Design the piston for a single-acting lift cylinder in a warehouse truck. The oil pushes from below, up to 160 bar, and gravity brings it back. Heights are from the rod's lower end face.

1. Bore 40, honed. Stroke 1,317.
2. The rod is 32 across, with an M16 thread 26 deep in its end.
3. At the bottom of the stroke the cylinder floor is 40 below the rod's end, and the piston lands on it.
4. At the top it stops against a ring-shaped nose, 34 to 38 across, with up to 20 kN.
5. Sealing is by a U-ring 40 × 32 × 6, guiding by tape 10 wide and 2.5 thick.
6. The U-ring should go on without being stretched.
7. We build 400 a year.

Load passes by plain contact. The rod sits on the piston's top face, where 20 kN over the 32 mm ring outside the thread is about 33 MPa. The M16 stud, 22 long with a relief at its root, only holds the two together. At the upper stop the same force on the nose's narrow ring gives roughly 90 MPa, which C45 takes without marking.

The body is 39.5 across, 0.25 mm clear of the bore all round. A groove of 35 diameter holds the tape at full bore size, so tape and not steel touches the barrel.

The seal's seat, 32 across, is open at the lower end, so the ring slides on unstretched. A bronze pad on an M6 screw then closes the groove. The steel ends 5.7 mm short to make room for this pad, which also does the landing. Everything but the tapped hole is one turned profile.

The part in OpenSCAD (millimetres):

```openscad
// Piston. z = 0 is the pad's landing face, on the cylinder floor at the bottom of the stroke; the rod's lower end face is at z = 40.

$fn = 96;
eps = 0.01;

PITCH = 1;  // M6
ROLLER_PLAY = 0.3;
PAD_T = 6 - ROLLER_PLAY;
BORE = 40;
PISTON_H = 40;
PISTON_STUD = 22;
// groove diameter, place and width
PISTON_SEAL = [32, PAD_T, 6];
GUIDE_RING = [35, 22, 10];

r = BORE / 2 - 0.25;
seat = PISTON_SEAL[0] / 2;
shoulder = PAD_T + PISTON_SEAL[2] + 0.3;
top = PISTON_H + PISTON_STUD;

module blind_tap(d, pitch, depth) {
    translate([0, 0, -eps]) {
        cylinder(d = d, h = depth + eps);
        cylinder(d = d - pitch, h = depth + 3 * pitch + eps);
    }
}

module profile() {
    difference() {
        polygon([
            [0, PAD_T],
            [seat - 0.5, PAD_T],
            [seat, PAD_T + 0.5],
            [seat, shoulder],
            [r, shoulder],
            [r, PISTON_H],
            [6.5, PISTON_H],
            [6.5, PISTON_H + 4],
            [8, PISTON_H + 4],
            [8, top - 1.5],
            [6.5, top],
            [0, top]
        ]);
        translate([GUIDE_RING[0] / 2, GUIDE_RING[1]])
            square([BORE, GUIDE_RING[2]]);
    }
}

difference() {
    rotate_extrude() profile();
    translate([0, 0, PAD_T]) blind_tap(6, PITCH, 14);
}
```
